A box gripper hangs from a crane hook by this part, which also closes the jaws by sliding 42 mm upward in a fixed guide. The guide's passage is 31 × 9.2 mm and 64 mm high, in a block 60 mm wide, whose front and rear halves are bolted together round the part. Taking the guide's top face as datum, with the jaws open: the part rests on that face; two pairs of links pivot on 17.94 mm sleeves 17.5 mm above it and 20.5 mm either side of centre; an 8 mm lock pin enters 26 mm below it and must hold both end positions. After 42 mm the guide's underside must stop the part and take the whole load, 1.32 kN. If the jaws jam, each sleeve sees 0.72 kN instead. The hook needs an opening 45 mm wide at the crown and 60 mm high. It works indoors in damp and grit; 120 are needed a year.

Hook opening, pivots, slide and both stops all lie in one plane, so one laser-cut piece of 8 mm S355 does everything without a weld in the load path. The 30 mm stem runs in the passage with 1 mm of play across. Shoulders 70 mm wide rest on the guide when open. A foot 50 mm wide starts 106 mm below them, which is the 64 mm guide plus the 42 mm stroke.

The band over the hook is 20 mm deep. As a beam over the 50 mm opening it sees 1324 × 50 / 4 = 16.6 N m on 533 mm³, or 31 MPa. The opening narrows downward, which leaves about 17 mm of steel between it and the pivot holes.

Those holes are reamed to 18 mm. The lock holes, 26 and 68 mm below the shoulders, are 9.5 mm wide so that the 8 mm pin enters at either stop despite tolerances. Paint keeps off the damp, but the pivot holes are masked and greased: their 0.06 mm of play on the sleeves leaves no room for a coat.

CAD program (CadQuery, mm):

```python
"""Eye, lying flat with Y up. In the heights below, the guide's top face (jaws open) is at 508.
The solid's Y counts from PIVOT_Z, so there that face is at Y = 28."""

from math import acos, atan2, cos, degrees, dist, hypot, radians, sin
import cadquery as cq


def polar(radius, angle, centre=(0, 0)):
    return centre[0] + radius * cos(radians(angle)), centre[1] + radius * sin(radians(angle))


PIVOT_Z = 480
LIFT = 42  # the eye's stroke from open to closed
EYE_PIN = (20.5, 525.5)
EYE_T = 8
EYE_PIVOT_D = 18
EDGE, SMALL_EDGE = 0.5, 0.3  # lead-ins on turned ends and holes
EYE_TOP, EYE_BAND = 635, 20
EYE_CROWN_R, EYE_CORNER_R, EYE_CORNER_ANGLE = 36, 8, 37  # the opening's top
EYE_THROAT_R, EYE_THROAT_Z = 14, 560  # the opening's bottom
EYE_EAR_R, EYE_EAR_ANGLE, EYE_NECK, EYE_BASE_W = 12, 52, (31.5, 539), 70
EYE_SHOULDER_Z, EYE_BASE_TOP = 508, 530.5
STEM_W, FOOT_W, FOOT_H, FOOT_TOP = 30, 50, 11, 402
LOCK_Z, LOCK_HOLE = 482, 9.5  # a hole in the stem for open and one for closed, wide enough for the pin to enter at either stop


def band_outline(*circles):
    """The outline of a band laid anticlockwise round circles (x, y, r); r < 0 is a hollow, r = 0 a corner."""
    spans = []
    for (ax, ay, ar), (bx, by, br) in zip(circles, circles[1:] + circles[:1]):
        side = degrees(atan2(by - ay, bx - ax) - acos(round((ar - br) / hypot(bx - ax, by - ay), 12)))
        spans.append((polar(ar, side, (ax, ay)), polar(br, side, (bx, by)), side))
    outline = cq.Workplane("XY", origin=(0, -PIVOT_Z, 0)).moveTo(*spans[-1][1])
    for (x, y, r), (_, _, before), (leaves, end, after) in zip(circles, spans[-1:] + spans, spans):
        if r:
            turn = (after - before) % 360 if r > 0 else -((before - after) % 360)
            outline = outline.threePointArc(polar(r, before + turn / 2, (x, y)), leaves)
        if dist(leaves, end) > 1e-6:
            outline = outline.lineTo(*end)
    return outline.close()


def corner(before, at, after, radius):
    """The circle for band_outline() that rounds the corner at a point between two others."""
    a, b = (atan2(p[1] - at[1], p[0] - at[0]) for p in (before, after))
    half = atan2(sin(b - a), cos(b - a)) / 2
    return *polar(radius / abs(sin(half)), degrees(a + half), at), radius if half < 0 else -radius


def cornered(*points):
    """Circles for band_outline() from an anticlockwise polygon of (x, y, corner radius)."""
    return [corner(a, b[:2], c, b[2]) for a, b, c in zip(points[-1:] + points, points, points[1:] + points[:1])]


def tangent_inside(circle, radius, angle):
    """The circle that touches a larger one (x, y, r) from inside, at an angle."""
    return *polar(circle[2] - radius, angle, circle[:2]), radius


def both_sides(*half):
    """A right half, listed from the bottom up, and its mirror image."""
    return *half, *((-x, *rest) for x, *rest in reversed(half) if x)


def drill(plate, points, diameter, lead_in):
    """Drills holes through a plate, with a lead-in at both mouths."""
    return (
        plate.faces(">Z")
        .workplane(origin=(0, -PIVOT_Z, EYE_T))
        .pushPoints(points)
        .hole(diameter)
        .edges("%CIRCLE")
        .filter(lambda e: abs(e.radius() - diameter / 2) < 1e-4)
        .chamfer(lead_in)
    )


centre_z = EYE_TOP - EYE_BAND - EYE_CROWN_R
outer, inner = (0, centre_z, EYE_CROWN_R + EYE_BAND), (0, centre_z, EYE_CROWN_R)
ear = tangent_inside(outer, EYE_EAR_R, 90 - EYE_EAR_ANGLE)
stem = cornered(
    (FOOT_W / 2, FOOT_TOP - FOOT_H, 1),
    (FOOT_W / 2, FOOT_TOP, 1),
    (STEM_W / 2, FOOT_TOP, 0),
    (STEM_W / 2, EYE_SHOULDER_Z, 0),
    (EYE_BASE_W / 2, EYE_SHOULDER_Z, 6),
    (EYE_BASE_W / 2, EYE_BASE_TOP, 10),
    (*EYE_NECK, 4),
    (ear[0] + EYE_EAR_R, ear[1], 0),
    (0, FOOT_TOP - FOOT_H, 0),
)[:-2]
opening = both_sides(
    (0, EYE_THROAT_Z, EYE_THROAT_R),
    tangent_inside(inner, EYE_CORNER_R, 90 - EYE_CORNER_ANGLE),
    inner,
)

eye = band_outline(*both_sides(*stem, ear, outer)).extrude(EYE_T).cut(band_outline(*opening).extrude(EYE_T))
eye = drill(eye, both_sides(EYE_PIN), EYE_PIVOT_D, EDGE)
eye = drill(eye, [(0, LOCK_Z), (0, LOCK_Z - LIFT)], LOCK_HOLE, SMALL_EDGE)

result = eye
```
